- Purpose: draw samples, and at the end nearly the whole culture, out of a glass fermenter through its headplate.
- Heights count from the headplate's top face. The vessel's floor lies 320 mm below it, the plate's underside 14 mm below it.
- The port takes a 6 mm tube: a 6.2 mm passage, an O-ring 5.5 × 2 whose bore is 5.2 mm once seated, and a clamping gland that ends 19 mm above the plate.
- The tube is pushed in from above, through gland and O-ring.
- Outside, a silicone hose of 5 mm bore leads away sideways, past the stirrer's motor on the plate's centre.
- The moving culture pushes sideways with up to 1 N, 200 mm below the plate's underside.
- In the vessel the tube can move 6 mm to any side before it touches glass or another part.
- Steam at 121 °C. 200 a year.

It goes in from above, so everything below the gland must be straight, and the only bend sits on top. I use 6 mm 316L tube with a 1 mm wall, which fits the port and takes the hose directly.

The straight part is 339 mm long. It starts 24 mm above the plate, 5 mm clear of the gland, and ends 5 mm above the vessel's floor, so little culture stays behind. Above it the tube turns 75° on a 30 mm radius, five diameters, which it bends without flattening, and ends in a 5 mm straight tip.

A square end would shave the O-ring. The lower end therefore tapers over 1.6 mm to 5.0 mm, just under the ring's 5.2 mm, with its edges polished round.

The free length below the plate is 301 mm. With I = 51 mm⁴, 1 N at 200 mm bends the tip about 0.5 mm aside. Play in gland and plate adds at most 2 mm. Together that is 2.5 mm of the 6 mm free, so it needs no support at the bottom.

The model, in CadQuery:

```python
"""Harvest tube.

Its lower end lies at z = 0, 315 mm below the headplate's top face.
HARVEST_Z and HARVEST_KNEE count from the bench, 339 mm below that face.
"""

import math

import cadquery as cq

TUBE_D = 6
TUBE_WALL = 1
LEAD_IN, LEAD_IN_L = 0.5, 1.6  # 17 degrees (ISO 3601-2): a tube's tip starts inside its O-ring, which it squeezes by 0.4
HARVEST_Z = 24
HARVEST_KNEE = 363
HARVEST_R = 30
HARVEST_ARC = 75
HARVEST_TIP = 5


def taper_end(d):
    """The lead-in at z = 0 of a tube that is pushed through an O-ring; its edges are polished round."""
    return (
        cq.Workplane("XZ")
        .polyline([(d / 2 - LEAD_IN, 0), (d / 2 + LEAD_IN, 0), (d / 2 + LEAD_IN, 2 * LEAD_IN_L)])
        .close()
        .revolve(360, (0, 0, 0), (0, 1, 0))
    )


def on_bend(angle):
    """The point of the bend, in XZ, after so many degrees."""
    a = math.radians(angle)
    return HARVEST_R * (1 - math.cos(a)), HARVEST_KNEE - HARVEST_Z + HARVEST_R * math.sin(a)


arc = math.radians(HARVEST_ARC)
HARVEST_PATH = (
    cq.Workplane("XZ")
    .lineTo(0, HARVEST_KNEE - HARVEST_Z)
    .threePointArc(on_bend(HARVEST_ARC / 2), on_bend(HARVEST_ARC))
    .line(HARVEST_TIP * math.sin(arc), HARVEST_TIP * math.cos(arc))
)

tube = (
    cq.Workplane("XY")
    .circle(TUBE_D / 2)
    .circle(TUBE_D / 2 - TUBE_WALL)
    .sweep(HARVEST_PATH)
    .cut(taper_end(TUBE_D))
)

result = tube
```
